- Job: the standing part of a bench carousel for pipettes. It carries the turning chamber and an ultraviolet bulb, and houses the electronics.
- Datum: turning axis and bench; y points to the rear.
- Bearing bush: bore 68.3 mm, flange 86 mm across, seated at height 31. A retaining disc with a 44 mm bore lies at height 52, on six 2.9 mm screws at radius 26.5.
- Lamp holder: 25 mm across, fitted from below; ears 3 mm thick with screws at x ±16.5, their undersides at height 46.6.
- Circuit board: top face at height 14; screws at x ±21, y −36 and −64.
- Bottom plate: top face at 4.5; screws at x ±62, y ±28.
- Power jack: 8 mm bush, at the rear, height 10.6.
- Start key: 13 × 18 × 0.8 mm, at the front, with a flat tail to the board; pressed at about 3 N.
- Overlay: self-adhesive PET film, 0.15 mm thick, over the key and the panel round it; 84 mm wide at its rear edge, y −55, with sides that close in at 7° towards a front edge at radius 79.
- Loads: 15 N lift; 20 N sideways at height 323.
- Drips fall from above; wiped with 70% ethanol.
- Room: within radius 100.
- 3,000 a year.

Bearing, lamp, board and key all need exact places on one body, so I make it a single injection moulding. PC is tough enough for thread-forming screws and for the side load at the hub.

The wall is 2.4 mm. A 68 mm hub rises from the bush's seat to the disc's, with 0.5° draft. Six pilots, 11 mm deep, take the disc's screws.

Inside the disc's bore stands a 43.2 mm pedestal with a 25.8 mm hole, so holder and bulb pass from below. Its top falls outward at 6°, which leads drips away from the hole.

The front panel slopes 20° to face the user. The key lies in a pocket on solid wall, so the press doesn't load the board. A 7 × 2.4 mm slot under the key passes its tail.

Board and plate bosses are 6.4 mm across with 2.6 mm pilots, all cored from below. The jack's hole is the only one that needs a slide; a flat inside it seats the nut.

CAD program (CadQuery, mm):

```python
"""Base."""

from math import cos, radians, sin, sqrt, tan
import cadquery as cq

wall = 2.4
draft = 0.5
boss_d = 6.4
pc_pilot_d = 2.6
base_r, base_z, base_rim_z, base_lean, base_crown_r, base_edge = 81.5, 2, 19.5, 4, 220, 3.5
panel_r, panel_nose_z, panel_slope, panel_flare, panel_edge, panel_blend = 85, 17.5, 20, 7, 3, 1.5
plateau_r, plateau_z, crown_top_r = 56, 31, 45
overlay_r, overlay_y, overlay_half, key_y = 79, -55, 42, -70
overlay_sink = 0.3
key_d = 13
key_l = 18
key_t = 0.8
tail_at = 7.5
tail_slot = (7, 2.4)
hub_r, deck_z, deck_pilot, lead_in = 34, 52, 11, 0.6
pedestal_r, pedestal_z, pedestal_fall = 21.6, 60, 6
jack_z, jack_y, jack_d, jack_wall = 10.6, 80, 8, 2.4  # 5.5 x 2.1 barrel socket with M8 bush
foot_h = 3
plate_t = 1.5
board_y = -50
board_top = 14
plate_screws = [(x, y) for x in (-62, 62) for y in (-28, 28)]
board_screws = [(x, board_y + y) for x in (-21, 21) for y in (-14, 14)]
retainer_screw_r = 26.5
holder_d = 25
holder_play = 0.4
ear_t = 3
ear_x = 16.5
plate_top = foot_h + plate_t
holder_z = deck_z - wall - ear_t
retainer_screws = [(retainer_screw_r * cos(radians(a)), retainer_screw_r * sin(radians(a))) for a in range(30, 360, 60)]
holder_screws = [(-ear_x, 0), (ear_x, 0)]


def slant(height, angle=draft):
    return height * tan(radians(angle))


def panel_z(y):
    return panel_nose_z + slant(y + panel_r, panel_slope)


panel = cq.Workplane(cq.Plane((0, key_y, panel_z(key_y)), (1, 0, 0), (0, -sin(radians(panel_slope)), cos(radians(panel_slope)))))
overlay_seat = panel.workplane(offset=-overlay_sink)
key_seat = overlay_seat.workplane(offset=-key_t)
tail = key_seat.plane.toWorldCoords((0, tail_at))


def pilot(depth, d):
    """A cored hole for a thread-forming screw, from its mouth downward."""
    return cq.Workplane(obj=cq.Solid.makeCone(d / 2, d / 2 - slant(depth), depth, cq.Vector(0, 0, 0), cq.Vector(0, 0, -1)))


def flip(part):
    return part.rotate((0, 0, 0), (1, 0, 0), 180)


def boss(height, d):
    """A cored screw boss, from its mouth upward into the wall that carries it."""
    tube = cq.Workplane(obj=cq.Solid.makeCone(boss_d / 2, boss_d / 2 + slant(height), height))
    return tube.cut(flip(pilot(height, d)))


def base_body(inset=0.0):
    """Disc, front panel, hub and the lamp's pedestal as one solid, every face but the underside moved in by inset."""
    side, front = plateau_r - inset, panel_r - inset
    flare = radians(panel_flare)
    flank = sqrt(front**2 - side**2)
    tangent = (side * cos(flare), -side * sin(flare))
    nose = (tangent[0] - flank * sin(flare), tangent[1] - flank * cos(flare))
    outline = (
        cq.Workplane("XY", origin=(0, 0, base_z))
        .moveTo(-nose[0], nose[1])
        .threePointArc((0, -front), nose)
        .lineTo(*tangent)
        .threePointArc((0, side), (-tangent[0], tangent[1]))
        .close()
    )
    outline = outline.val().fillet2D(panel_edge + 2.5 - inset, outline.vertices("<Y").vals())

    drop = inset / cos(radians(panel_slope))
    knee = (plateau_z - inset + drop - panel_nose_z) / tan(radians(panel_slope)) - panel_r
    top_faces = (
        cq.Workplane("YZ", origin=(-90, 0, 0))
        .polyline([(-90, 0), (90, 0), (90, plateau_z - inset), (knee, plateau_z - inset), (-90, panel_z(-90) - drop)])
        .close()
        .extrude(180)
        .edges(cq.selectors.NearestToPointSelector((0, knee, plateau_z - inset)))
        .fillet(35 - inset)
    )
    pad = (
        cq.Workplane("XY", obj=outline)
        .toPending()
        .extrude(plateau_z, taper=base_lean)
        .intersect(top_faces)
        .edges("not |X")
        .filter(lambda e: e.BoundingBox().zmin > base_z + 1)
        .fillet(panel_edge - inset)
    )

    rim = (base_r - inset - slant(base_rim_z - base_z, base_lean), base_rim_z - inset)
    top, deck = (crown_top_r, plateau_z - 1.5 - inset), (hub_r - inset - slant(deck_z - plateau_z), deck_z - inset)
    eave = (pedestal_r - inset - slant(pedestal_z - deck_z, 1), pedestal_z - inset)  # drips run off it, away from the lamp
    profile = (
        cq.Workplane("XZ")
        .polyline([
            top,
            (hub_r - inset, top[1]),
            (deck[0] + slant(lead_in), deck[1] - lead_in),
            (deck[0] - lead_in, deck[1]),
            (pedestal_r - inset, deck[1]),
            eave,
            (0, eave[1] + slant(eave[0], pedestal_fall)),
            (0, base_z),
            (base_r - inset, base_z),
            rim,
        ])
        .radiusArc(top, -base_crown_r)
        .close()
    )
    rim_corner = profile.vertices(cq.selectors.NearestToPointSelector((rim[0], 0, rim[1])))
    profile = profile.val().fillet2D(base_edge - inset, rim_corner.vals())
    disc = (
        cq.Workplane("XZ", obj=profile)
        .toPending()
        .revolve(360, (0, 0, 0), (0, 1, 0))
        .cut(cq.Workplane("XY").box(70, 30, 2 * plateau_z).translate((0, key_y, 0)))  # the panel takes the disc's place at the front
    )

    def is_joint(edge):
        """Where the pad's faces meet the disc's."""
        middle = edge.positionAt(0.5)
        if not base_z + 1 < middle.z < plateau_z - 1:
            return False
        point = cq.Vertex.makeVertex(*middle.toTuple())
        return all(part.val().distance(point) < 0.01 for part in (disc, pad))

    return disc.union(pad).edges().filter(is_joint).fillet(panel_blend)


def overlay_outline(grow=0.0):
    """In the panel's plane, about the key."""
    stretch = 1 / cos(radians(panel_slope))
    back = (overlay_y - key_y) * stretch + grow
    half = overlay_half + grow
    foot = half - slant(40, panel_flare)
    sides = cq.Wire.makePolygon(
        [cq.Vector(-half, back, 0), cq.Vector(-foot, back - 40, 0), cq.Vector(foot, back - 40, 0), cq.Vector(half, back, 0)],
        close=True,
    )
    outline = (
        cq.Sketch()
        .push([(0, -key_y * stretch)])
        .ellipse(overlay_r + grow, overlay_r * stretch + grow)
        .reset()
        .face(sides, mode="i")
    )
    overlay = cq.Workplane("XY").placeSketch(outline).extrude(1).edges("|Z").fillet(1 + grow)
    return overlay.faces("<Z").wires().val().moved(overlay_seat.plane.location)


def key_outline(grow=0.0):
    """In the plane of the key's seat, about the point where the finger presses."""
    return key_seat.center(0, (key_l - key_d) / 2).slot2D(key_l + 2 * grow, key_d + 2 * grow, 90).val()


def raised(outline, height):
    """The outline extruded straight up, whatever its slope."""
    return cq.Workplane(obj=cq.Solid.extrudeLinear(outline, [], cq.Vector(0, 0, height)))


room = base_body(wall)
for x, y, z in [(x, y, plate_top) for x, y in plate_screws] + [(x, y, board_top) for x, y in board_screws]:
    room = room.cut(boss(22, pc_pilot_d).translate((x, y, z)))
ear_pads = (  # pads for the lamp holder's ears
    cq.Workplane("XY", origin=(0, 0, holder_z + ear_t))
    .pushPoints([(-ear_x - boss_d / 2, 0), (ear_x + boss_d / 2, 0)])
    .slot2D(2 * boss_d, boss_d)
    .extrude(deck_pilot, taper=-draft)
)
room = room.cut(ear_pads)
for x, y in retainer_screws:
    post_h = deck_pilot + 1.5
    post = cq.Solid.makeCone(boss_d / 2, boss_d / 2 + slant(deck_pilot), post_h, cq.Vector(x, y, deck_z - post_h))
    room = room.cut(cq.Workplane(obj=post))
jack_seat = (  # flat seat for the jack's nut
    cq.Workplane("XY")
    .box(16, 6, 20, centered=(True, False, False))
    .rotate((0, 0, 0), (1, 0, 0), draft)
    .translate((0, jack_y - jack_wall + 0.08, plate_top + 0.2))
)
room = room.cut(jack_seat)

base = base_body().cut(room)
base = base.cut(raised(overlay_outline(0.3), 1))
base = base.cut(raised(key_outline(0.5), 2))  # the key lies on solid wall and covers the slot for its tail
base = base.cut(cq.Workplane("XY", origin=(0, tail.y, tail.z - wall)).slot2D(*tail_slot).extrude(2 * wall))
for x, y in retainer_screws:
    base = base.cut(pilot(deck_pilot, pc_pilot_d).translate((x, y, deck_z)))
for x, y in holder_screws:
    base = base.cut(flip(pilot(pedestal_z - deck_z, pc_pilot_d)).translate((x, y, holder_z + ear_t)))
# holder and bulb go in and out through it from below
base = base.cut(cq.Workplane("XY").circle(holder_d / 2 + holder_play).extrude(2 * pedestal_z))
jack = cq.Workplane("XZ", origin=(0, jack_y + 2, jack_z))
base = base.cut(jack.circle(jack_d / 2 + 0.1).extrude(6)).cut(jack.circle(6).extrude(2))

result = base
```
